- Insulates a 230 V terminal strip from the earthed aluminium ledge under it. The assembly is tested at 1,500 V for one minute.
- Datum: centre of the ledge, which is 45 mm long and 26 mm wide.
- Strip: 39 × 19 mm, on the same centre. Its brass inserts end 2 mm inside the body's long sides, above a plastic floor 1.2 mm thick.
- Two M3 screws, 10 mm either side of the centre on the long axis, clamp strip and insulation to the ledge.
- An earth boss starts 25 mm from the centre along the ledge; it must stay bare.
- Dusty air; creepage of at least 4 mm wanted.
- 20,000 a year.

Without insulation the shortest way from brass to ledge is 2 mm along the body and 1.2 mm down its side, 3.2 mm in all, which is too little. A film wider than the ledge makes the path go out to the film's edge and back.

I cut it 27 mm wide, so it stands 0.5 mm over each side of the ledge. The path along surfaces becomes 2 + 1.2 + 4 + 0.35 + 0.5 = 8 mm over the long sides and about 7.3 mm over the ends, and through air it is at least 6.5 mm. The length is 45 mm, like the ledge, and ends 2.5 mm short of the earth boss.

Polyester film 0.35 mm thick is stiff enough to hold that overhang flat. A steel-rule die cuts the outline, with 1.5 mm corners, and the two 3.2 mm screw holes in one stroke. The strip's own screws clamp it, so it needs no glue.

CAD program (OpenSCAD, mm):

```openscad
// Strip underlay.

$fn = 96;

LEDGE_L = 45;
LEDGE_W = 26;
POLE_PITCH = 10;
UNDERLAY_W = LEDGE_W + 1;
UNDERLAY_T = 0.35;
LEDGE_HOLES = [[-POLE_PITCH, 0], [POLE_PITCH, 0]];

module rounded_rectangle(l, w, r) {
    offset(r) square([l - 2 * r, w - 2 * r], center = true);
}

module underlay() {
    linear_extrude(UNDERLAY_T)
        difference() {
            rounded_rectangle(LEDGE_L, UNDERLAY_W, 1.5);
            for (p = LEDGE_HOLES)
                translate(p) circle(1.6);
        }
}

underlay();
```
